- Covers the right side of a toy racer's bonnet, and is the first thing to touch a wall.
- Datum: the bonnet's middle plane, and the rearmost hole of its beams for length and height.
- Mounting: two cross axle ends, 4.78 mm over the tips with 1.84 mm arms, stand out from 20 to 27.9 mm, at 16 and 32 mm forward, height 0.
- The bonnet's outer beam ends 19.9 mm from the middle and is 7.4 mm high, half of it above height 0.
- A lamp holder, 7.4 x 7.8 mm in plan and turned 45 degrees, is centred 39.3 mm out and 68.7 mm forward. It reaches 3.9 mm up.
- The panel must not overhang the track, which begins 45 mm out.
- A rail of the body lies beneath, 20.1 to 27.9 mm out. Its top climbs from 8 mm below height 0 at the datum to 1.6 mm below it at 62 mm forward.
- A bar of the hinge post lies beneath too, 28.1 to 35.9 mm out and 34 to 57 mm forward. Its top is highest at 54 mm forward, 0.8 mm below height 0.
- Load: 5.2 N rearward on the front edge, when the toy is held down and both tracks push.
- Glossy, and removable by hand. 100,000 a year.

The lamp holder sets the outline. The panel is 44 mm from the middle at its wide end and tapers from 11 mm forward to 29 mm out at its tip. That leaves about 1.4 mm beside the holder; a panel of constant width would run into it.

It is an ABS moulding from a polished cavity, 89 mm long, with a domed skin, 1.4 mm thick measured upright and 1.1 mm square to its slope at the outer edge of the wide end, and a 1.3 mm wall along the rear part of its inner edge. The inner edge stands 0.2 mm off the beam.

Two bosses hang from the skin and take the axle ends in cross sockets 7.8 mm deep. The last 2.7 mm of each grips, so the child feels it seat. The sockets lie across the mould's opening direction and need slides.

The rear socket sets the height of the skin, because its upright arms grip and press on what lies above them. The skin keeps 1.4 mm over the inner end of that socket, and 1.7 mm over the front one. For this the inner edge stands 1.7 mm above the beam beside the rear socket, and the skin falls from there to the outer edge. With a step of only 0.4 mm the socket would cut into the skin and leave 0.6 mm, and the glossy face might whiten or split there.

The wide end has two 4.9 mm holes, which need a slide of their own, and another stands upright near the outer edge. Nothing is pinned there on this vehicle.

The model, in CadQuery:

```python
"""Right nose panel."""

import cadquery as cq

PITCH = 8
BEAM_W, BEAM_T = 7.4, 7.8
HOLE_D, RECESS_D, RECESS_DEEP = 4.9, 6.2, 0.75
DRAFT = 0.6
CROSS_D, CROSS_ARM, CROSS_LAND, CROSS_FLARE = 4.72, 1.88, 2.7, 0.15  # cross hole
CROSS_FREE = 4.86  # over its second pair of arms: only the tips of the first pair grip, so the wall springs oval as an axle goes in
LEAD_IN = 0.3


def turned(points):
    """A solid of revolution about z through (radius, z) points."""
    return cq.Workplane("XZ").polyline(points).close().revolve(360, (0, 0, 0), (0, 1, 0))


def cross_socket(deep=PITCH):
    """The room of a cross hole that enters at z = 0 and runs up z: a flared mouth leads to the straight land that grips."""
    mouth = max(deep - CROSS_LAND, 2 * LEAD_IN)
    half = CROSS_ARM / 2
    wide = half + CROSS_FLARE * (mouth + 0.1) / mouth
    length = CROSS_D + 1
    room = cq.Workplane("XY")
    for turn, d in ((0, CROSS_D), (90, CROSS_FREE)):
        arm = (
            cq.Workplane("YZ", origin=(-length / 2, 0, 0))
            .polyline([(-wide, -0.1), (wide, -0.1), (half, mouth), (half, deep), (-half, deep), (-half, mouth)])
            .close()
            .extrude(length)
            .rotate((0, 0, 0), (0, 0, 1), turn)
            .intersect(turned([(0, -0.1), (CROSS_D / 2 + CROSS_FLARE, -0.1), (d / 2, mouth), (d / 2, deep), (0, deep)]))
        )
        room = arm if turn == 0 else room.union(arm)
    return room


SKIN, SCOOP_R = 1.4, 3.9
PANEL_IN = 2.5 * PITCH + 0.1  # the panel's inner edge, just outside the bonnet's outer beam
NOSE_SECTIONS = [(-8, 5.1, 45, -6.5, 2.6), (12, 5.4, 45, -5.6, 2.4), (50, 5.8, 38, -0.4, 1.4), (92, 6.2, 30, 4.2, 0.5)]  # so high that 1.4 is left over the rear cross socket
NOSE_PLAN = [(PANEL_IN, -2), (44, -2), (44, 11), (29, 87), (PANEL_IN, 87)]
NOSE_PINS = (2, 4)


def dome(sections, down=0):
    """What lies under a skin that is lofted along y, lowered by down."""
    wires = []
    for y, top, x, edge, bulge in sections:
        inner, outer = (PANEL_IN - 1, top - down), (x, edge - down)
        wires.append(
            cq.Workplane("XZ", origin=(0, y, 0))
            .moveTo(*inner)
            .threePointArc(((inner[0] + x) / 2, (top + edge) / 2 + bulge - down), outer)
            .lineTo(x, -30)
            .lineTo(inner[0], -30)
            .close()
            .val()
        )
    return cq.Workplane(obj=cq.Solid.makeLoft(wires))


def prism(points, rounds):
    """A panel's outline as a tall prism, with the corners of these numbers rounded."""
    part = cq.Workplane("XY", origin=(0, 0, -60)).polyline(points).close().extrude(120)
    for number, radius in rounds.items():
        corner = cq.selectors.NearestToPointSelector((*points[number], 0))
        part = part.edges("|Z").edges(corner).fillet(radius)
    return part


def hanging_boss(y, z, end):
    """A boss along x for a hole at (y, z), from a panel's inner edge up into its skin."""
    r, lean = BEAM_W / 2, 0.12
    boss = (
        cq.Workplane("YZ", origin=(PANEL_IN, y, z))
        .moveTo(-r, 0)
        .threePointArc((0, -r), (r, 0))
        .lineTo(r + lean, 8)
        .lineTo(-r - lean, 8)
        .close()
        .extrude(end - PANEL_IN + 1)
    )
    beyond = (
        cq.Workplane("XZ", origin=(0, y + PITCH, 0))
        .polyline([(end, z - r - 0.1), (end + 2, z - r - 0.1), (end + 2, z + 9), (end + 0.2, z + 9)])
        .close()
        .extrude(2 * PITCH)
    )
    return boss.cut(beyond)


def nose_prism():
    return prism(NOSE_PLAN, {3: 4.2, 4: 3})


def make_right_nose_panel():
    """Tapered, with two holes to the rear and an upright one. x runs out from the bonnet's middle, y forward and z up from the rearmost hole of its beams."""
    panel = dome(NOSE_SECTIONS).intersect(nose_prism()).cut(dome(NOSE_SECTIONS, SKIN))

    rear = cq.Workplane("XZ", origin=(0, -2, 0))
    under = (
        rear.polyline([(PANEL_IN, -3.7), (PANEL_IN + 1.3, -3.7), (PANEL_IN + 1.45, 8), (PANEL_IN, 8)])
        .close()
        .extrude(-(NOSE_PINS[-1] + 0.4) * PITCH - 2)
    )
    for station in NOSE_PINS:
        under = under.union(hanging_boss(station * PITCH, 0, PANEL_IN + PITCH + 1))
    under = under.union(
        cq.Workplane("XZ", origin=(0, -2, 0))
        .center(4.5 * PITCH + 0.1, -PITCH)
        .slot2D(PITCH + BEAM_W, BEAM_W)
        .extrude(-6.4)
    )
    under = under.union(
        cq.Workplane("YZ", origin=(3.5 * PITCH + 0.5, 0, 0))
        .polyline([(-2, -PITCH), (4.4, -PITCH), (4.55, 6), (-2, 6)])
        .close()
        .extrude(2 * PITCH - 0.8)
    )
    under = under.union(
        cq.Workplane("XZ", origin=(0, -2, 0))
        .polyline([(3.5 * PITCH + 0.5, -PITCH), (3.5 * PITCH + 0.35, 6), (3.5 * PITCH + 2, 6)])
        .close()
        .extrude(-6.4)
    )
    under = under.union(
        turned([(0, -11.9), (3.6, -11.9), (3.7, -7.4), (SCOOP_R + 1.1, -6.2), (SCOOP_R + 1.25, 2), (0, 2)])
        .translate((5 * PITCH, PITCH, 0))
    )
    under = under.intersect(dome(NOSE_SECTIONS, SKIN / 2)).intersect(nose_prism())

    panel = panel.union(under)
    for room in nose_rear_rooms() + nose_side_rooms():
        panel = panel.cut(room)
    return panel.cut(nose_eye_room())


def nose_eye_room():
    """The upright hole of a nose panel, and the scoop that leads to it."""
    return turned(
        [(0, -12), (HOLE_D / 2, -12), (HOLE_D / 2 + 0.08, -4.8), (SCOOP_R, -4.8), (SCOOP_R + 0.12, 5), (0, 5)]
    ).translate((5 * PITCH, PITCH, 0))


def nose_rear_rooms():
    """The two holes in a nose panel's wide end, and the recess above them."""
    seat = RECESS_DEEP + 0.1
    hole = turned(
        [(0, 0), (RECESS_D / 2, 0), (RECESS_D / 2 - 0.02, seat), (HOLE_D / 2 + 0.05, seat), (HOLE_D / 2, 5.4), (0, 5.4)]
    ).rotate((0, 0, 0), (1, 0, 0), -90)
    rooms = [hole.translate((x * PITCH + 0.1, -2.1, -PITCH)) for x in (4, 5)]
    recess = (
        cq.Workplane("XZ", origin=(0, -2.1, 0))
        .polyline([(29.8, -4.2), (39.6, -4.2), (35, -1.4), (29.8, 0.7)])
        .close()
        .extrude(-5, taper=DRAFT)
    )
    return rooms + [recess]


def nose_side_rooms():
    socket = cross_socket(BEAM_T).rotate((0, 0, 0), (0, 1, 0), 90)
    return [socket.translate((PANEL_IN, station * PITCH, 0)) for station in NOSE_PINS]


result = make_right_nose_panel()
```
